A 1.7 kg screen has to be held behind a window in a plastic vehicle cover, and be removable from inside. Datum: the window's centre.
- Window: 330 × 220 mm in a 5 mm ABS wall, with a loose clear pane of 329.4 × 219.4 that needs support along its edges.
- Screen: 2 mm flange with M4 screws at x ±183, y ±100. Its front block, 314 × 204, stands 4 mm forward of the flange.
- No fixings may show outside.
- Room behind the wall: 420 × 310 mm.
- Sun-heated wall, temperature swing about 40 K; shocks of 3 g.
- 120 a year.

The frame has to give the screen threads and the pane a ledge without a screw through the cover. That points to a flat metal ring bonded to the wall's inside.

I cut it by laser from 5 mm aluminium, 390 × 280 mm outside. The opening is 318 × 208, so a 6 mm ledge stands behind the window's edge all round, and the screen's front block enters with 2 mm to spare on each side. Outside the window a 30 mm border is left for bonding.

Over 390 mm and 40 K, ABS grows about 1 mm more than aluminium. The bond must therefore be a thick elastic one, and 3 mm is enough.

Four M4 threads run right through the 5 mm plate, which gives seven turns, of which the screws use between five and six. The front block is 4 mm deep, so it stays inside the plate's thickness.

The part in CadQuery (millimetres):

```python
"""Display frame."""

import cadquery as cq

WINDOW = (330, 220)
SCREEN_FRAME, SCREEN_FRAME_T, SCREEN_LEDGE, SCREEN_SCREWS = (390, 280), 5, 6, (366, 200)

SCREEN = (WINDOW[0] - 2 * SCREEN_LEDGE, WINDOW[1] - 2 * SCREEN_LEDGE)

opening = (
    cq.Workplane("XY")
    .rect(*SCREEN)
    .extrude(SCREEN_FRAME_T)
    .edges("|Z")
    .fillet(3)
)
screws = (
    cq.Workplane("XY")
    .rarray(*SCREEN_SCREWS, 2, 2)
    .circle(4 / 2)
    .extrude(SCREEN_FRAME_T)
)

result = (
    cq.Workplane("XY")
    .rect(*SCREEN_FRAME)
    .extrude(SCREEN_FRAME_T)
    .edges("|Z")
    .fillet(12)
    .cut(opening)
    .cut(screws)
)
```
